- Two of these carry a wire feeder's steel case, which may be at welding voltage, on an earthed deck above a robot's elbow: 800 a year.
- Datum: the deck's top, z = 0, and the bar's centre line along y.
- Earthed side rails: inner faces at y = −77 and 163, each with a hole for M6 at z = 13.
- Case: stands on top, with holes for M6 at y = −50 and 110.
- At one of the two places, earthed screw heads, Ø10 × 6, stand on the deck at y ±36, 7 mm off the centre line. Both bars must be the same.
- Keep the case and its screws at least 5 mm from earthed metal.
- Load on each: half of a 10 kg feeder, about 150 N in a hard stop.

The bar has to insulate, hold threads and shrug off damp, so it is acetal, sawn from strip and then drilled and tapped in a jig.

It is 239 long, 0.5 mm short of the rail at each end, and 30 × 22 in section, so the case stands 22 mm above the deck. A bar that filled the 240 between the rails would have no play: sawn a few tenths too long it wouldn't go in, and over 30 °C of warming acetal grows 0.7 mm more than the steel round it. The 1 mm in all takes that growth and leaves 0.3 mm for the saw. Each end is tapped M6 for the rail screws, 16.5 deep. The case screws go into two upright tapped holes.

The near end is the tight place. Its drilled hole stops 2.5 mm short of the case screw's hole. A rail screw that reaches 13 mm past the rail's inner face stays 11 mm from that screw and 6 mm below the case. Case screws that go in 14 mm end 8 mm above the deck.

Two Ø12 holes, 7 mm off centre, clear the screw heads on the deck and leave 2 mm of wall at the side. Only one bar needs them, but with both drilled alike there is one part to stock, and 150 N is little for either.

The part in CadQuery (millimetres):

```python
"""Insulating bar."""

import math
import cadquery as cq

PITCH = {3: 0.5, 4: 0.7, 5: 0.8, 6: 1, 8: 1.25, 10: 1.5, 12: 1.75, 14: 2, 16: 2}
POINT = 1 / math.tan(math.radians(59))  # a drill's point over its radius

POST_X = (-37, 98)
POST_Y = 36
DECK_T = 4
DECK_NEAR = -77
DECK_FAR = 163
BAR_X, BAR, BAR_SCREW_Z = (-44, 190), (30, 22), 17
CASE_FIXINGS = (-50, 110)  # along each bar
BAR_PLAY = 0.5  # at each end, for the saw and for acetal's growth when warm


def end_hole(y, inward, m, depth):
    """A blind tapped hole from the end at y, with the drill's run-out and point."""
    drill = m - PITCH[m]
    drilled = depth + 3 * PITCH[m]
    tip = drilled + drill / 2 * POINT
    return (
        cq.Workplane("XY", origin=(0, y, BAR_SCREW_Z - DECK_T))
        .polyline(
            [
                (0, 0),
                (m / 2, 0),
                (m / 2, inward * depth),
                (drill / 2, inward * depth),
                (drill / 2, inward * drilled),
                (0, inward * tip),
            ]
        )
        .close()
        .revolve(360, (0, 0), (0, 1))
    )


bar = (
    cq.Workplane("XY")
    .box(BAR[0], DECK_FAR - DECK_NEAR - 2 * BAR_PLAY, BAR[1], centered=(True, False, False))
    .translate((0, DECK_NEAR + BAR_PLAY, 0))
)

for y, inward in ((DECK_NEAR + BAR_PLAY, 1), (DECK_FAR - BAR_PLAY, -1)):
    bar = bar.cut(end_hole(y, inward, 6, 17 - BAR_PLAY))

case_holes = (
    cq.Workplane("XY")
    .pushPoints([(0, y) for y in CASE_FIXINGS])
    .circle(6 / 2)
    .extrude(BAR[1])
)

# round the screw heads on the deck
relief = (
    cq.Workplane("XY")
    .pushPoints([(POST_X[0] - BAR_X[0], y) for y in (-POST_Y, POST_Y)])
    .circle(12 / 2)
    .extrude(BAR[1])
)

result = bar.cut(case_holes).cut(relief)
```
